This is the front housing of a sealed servo actuator for unmanned aircraft. It carries the gear train's front bearings and bolts to the airframe. Datum: y up from the body's middle, z rearwards from the mounting face.

- Airframe: four M3 bolts on 23 × 68.5 mm, or two M4 cross bolts at y ±34.25, z 4. It must earth through this face.
- Bearings, rear faces at z 10: 13 × 8 mm at y −15.4 (1.7 kN), 10 × 6 at y 0 (0.8 kN), 9 × 4 at y 14 (0.2 kN).
- A seal collar's 12.95 mm spigot enters 2 mm from the front at y −15.4.
- Inner bearing bridge: 23.95 mm wide, round ends centred on y ±15.4. It needs side support.
- Middle plate: 25.94 mm wide, same centres, front face at z 41.35, with a 1 mm O-ring round it.
- Rear housing: four M2.5 screws at (±12.7, ±28.2), seam at z 42.
- Room: 34 × 85 mm.
- Weather: IP67.
- 300 a year.

At 300 a year a die doesn't pay, so the case is milled from 6061-T6. The cavity and all three bearing seats are cut from the rear in one set-up, which holds the gear centres.

The cavity is 24 mm wide and guides the bridge with 0.05 mm of play. Walls of about 3 mm make the body 30 × 61 mm, and 8.5 mm corner cuts follow the cavity's round ends. The output bore runs right through, to take bearing and collar; the other two seats are blind, so they need no seal.

The lugs are 8 mm thick at their pads, with a 4 mm gusset behind each. With plain edges, the gussets' sides would meet lug and body in four sharp inner corners, which no end mill can cut. So the edges between gusset and lug have a 1.5 mm radius, for a 3 mm cutter from above and below; it ends 5 mm short of the M3 bolt heads. Face and cross holes run into each other, as only one set is used.

A 0.65 mm recess leaves a ledge for the plate and room for the O-ring. Its outer lip is only 0.7 mm thick at the sides. The screws sit in tapped ears outside the seal. Pads, boss and ledge stay free of anodising and are chromated for earthing.

The part in CadQuery (millimetres):

```python
"""Gear case."""

import cadquery as cq


class Gear:
    def __init__(self, module, teeth):
        self.module = module
        self.teeth = teeth

    @property
    def pitch_d(self):
        return self.module * self.teeth


class Bearing:
    def __init__(self, bore, outside, width, tight=0.01):
        self.bore = bore
        self.outside = outside
        self.width = width
        self.tight = tight

    @property
    def seat(self):
        return self.outside - self.tight


def pair(x, y):
    return [(-x, y), (x, y)]


def corners(x, y, middle=0):
    return [(-x, middle - y), (x, middle - y), (x, middle + y), (-x, middle + y)]


LEAD_IN = 0.3
M25 = 2.5
GLAND_W = 1.3
GLAND_DEPTH = 0.75
WIDTH = 30
BODY_H = 61
LUG_H = 76
CORNER_CUT, EDGE_CUT = 8.5, 1.1
PAD_W, PAD_T, LUG_T = 7.7, 2.7, 8
FACE_HOLE_D, FACE_HOLE_X, LUG_HOLE_Y = 3.3, 11.5, 34.25  # M3 bolts on 23 x 68.5
SIDE_HOLE_D = 4.3  # M4 bolts, ISO 273 fine
GUSSET_W, GUSSET_TOP_Z, GUSSET_TOE_Z, GUSSET_R = 4, 14, 18.5, 3
GUSSET_ROOT_R = 1.5  # left by a 3 mm cutter
FACE_BEVEL, FACE_BEVEL_L = 0.3, 55
OUTPUT_LOBE_D, UPPER_LOBE_D, WAIST_R = 18, 16, 1.5
FLANGE_Z = 36
CASE_END_Z = 42
SEAM_W = 0.1  # the housings close on the middle plate
HOUSING_Z = CASE_END_Z + SEAM_W
CASE_SCREWS = corners(12.7, 28.2)
PINION_3, WHEEL_3 = Gear(0.5, 12), Gear(0.5, 44)
PINION_4, WHEEL_4 = Gear(0.7, 13), Gear(0.7, 31)
OUTPUT_Y = -(PINION_4.pitch_d + WHEEL_4.pitch_d) / 2  # clusters 1 and 3 stand in line at Y = 0
SECOND_Y = (PINION_3.pitch_d + WHEEL_3.pitch_d) / 2
B684 = Bearing(4, 9, 4)  # seats N6, clearance C3
HK0908, HK0606 = Bearing(9, 13, 8, 0.02), Bearing(6, 10, 6, 0.02)  # DIN 618 needle cups, seats R6
WALL_Z = 10
PLATE_Z = HOUSING_Z - GLAND_DEPTH
CAVITY_W = 24
PLATE_W = 26
RELIEF_DEPTH = 0.5  # behind each bearing, so that its shoulder touches the outer ring only
RELIEF_D = {B684: 7, HK0606: 7}


def level(z):
    return cq.Workplane("XY", origin=(0, 0, z))


def cut_block(width, height, cut, bottom, top, y=0):
    return (
        level(bottom)
        .center(0, y)
        .rect(width, height)
        .extrude(top - bottom)
        .edges("|Z")
        .chamfer(cut)
    )


def oval(width, bottom, top):
    """An upright slot between two centres."""
    return level(bottom).slot2D(-2 * OUTPUT_Y + width, width, 90).extrude(top - bottom)


def bore(places, diameter, mouth, floor):
    return level(mouth).pushPoints(places).circle(diameter / 2).extrude(floor - mouth)


def boss():
    return (
        bore([(0, 0)], UPPER_LOBE_D, 0, PAD_T)
        .union(bore([(0, OUTPUT_Y)], OUTPUT_LOBE_D, 0, PAD_T))
        .edges("|Z")
        .filter(lambda e: OUTPUT_Y + 1 < e.Center().y < -1)
        .fillet(WAIST_R)
    )


def gusset(end):
    """Behind the upper lug (end 1) or the lower one (end -1)."""
    foot, crown = end * BODY_H / 2, end * LUG_H / 2
    return (
        cq.Workplane("YZ", origin=(-GUSSET_W / 2, 0, 0))
        .polyline([(foot, LUG_T), (crown, LUG_T), (crown, GUSSET_TOP_Z), (foot, GUSSET_TOE_Z)])
        .close()
        .extrude(GUSSET_W)
        .edges(cq.selectors.NearestToPointSelector((0, crown, GUSSET_TOP_Z)))
        .fillet(GUSSET_R)
    )


# front wall with its lugs, body, rear flange
case = (
    cut_block(WIDTH, LUG_H, EDGE_CUT, PAD_T, LUG_T)
    .union(cut_block(WIDTH, BODY_H, CORNER_CUT, LUG_T, FLANGE_Z))
    .union(cut_block(WIDTH, BODY_H, EDGE_CUT, FLANGE_Z, CASE_END_Z))
)

# mounting pads and bearing boss, in one plane: chromated, not anodised, they bond the case to the airframe
for side in (-1, 1):
    case = case.union(cut_block(WIDTH, PAD_W, EDGE_CUT, 0, PAD_T, side * (LUG_H - PAD_W) / 2))
case = case.union(boss())

# gussets behind the lugs
for end in (-1, 1):
    case = case.union(gusset(end))

# the cutter's radius between gussets and lugs
case = case.edges("|Y").filter(lambda e: abs(e.Center().x) < GUSSET_W).fillet(GUSSET_ROOT_R)

# bevels on the long edges of the front face
case = case.cut(
    cq.Workplane("XZ", origin=(0, FACE_BEVEL_L / 2, 0))
    .pushPoints(pair(WIDTH / 2, PAD_T))
    .polygon(4, 2 * FACE_BEVEL)
    .extrude(FACE_BEVEL_L)
)

# mounting holes, from the face and from the side
case = case.cut(bore(corners(FACE_HOLE_X, LUG_HOLE_Y), FACE_HOLE_D, 0, LUG_T))
case = case.cut(
    cq.Workplane("YZ", origin=(-WIDTH / 2, 0, 0))
    .pushPoints(pair(LUG_HOLE_Y, LUG_T / 2))
    .circle(SIDE_HOLE_D / 2)
    .extrude(WIDTH)
)

# tapped ears
case = case.cut(bore(CASE_SCREWS, M25, CASE_END_Z, FLANGE_Z))

# one recess for the middle plate and the O-ring round it, then the gear cavity with its lead-in
case = (
    case.cut(oval(PLATE_W + 2 * GLAND_W, PLATE_Z, CASE_END_Z))
    .cut(oval(CAVITY_W, WALL_Z, PLATE_Z))
    .edges(
        cq.selectors.BoxSelector(
            (-PLATE_W / 2, OUTPUT_Y - PLATE_W / 2, PLATE_Z - 0.1),
            (PLATE_W / 2, -OUTPUT_Y + PLATE_W / 2, PLATE_Z + 0.1),
            boundingbox=True,
        )
    )
    .chamfer(LEAD_IN)
)

# front bearing seats; the output's bore takes the collar too
for bearing, y in ((HK0606, 0), (B684, SECOND_Y)):
    shoulder = WALL_Z - bearing.width
    case = case.cut(bore([(0, y)], bearing.seat, WALL_Z, shoulder))
    case = case.cut(bore([(0, y)], RELIEF_D[bearing], shoulder, shoulder - RELIEF_DEPTH))
case = case.cut(bore([(0, OUTPUT_Y)], HK0908.seat, WALL_Z, 0))
case = (
    case.edges("%CIRCLE")
    .filter(lambda e: abs(e.Center().z - WALL_Z) < 0.01 and e.radius() < OUTPUT_LOBE_D / 2)
    .chamfer(LEAD_IN)
)

result = case
```
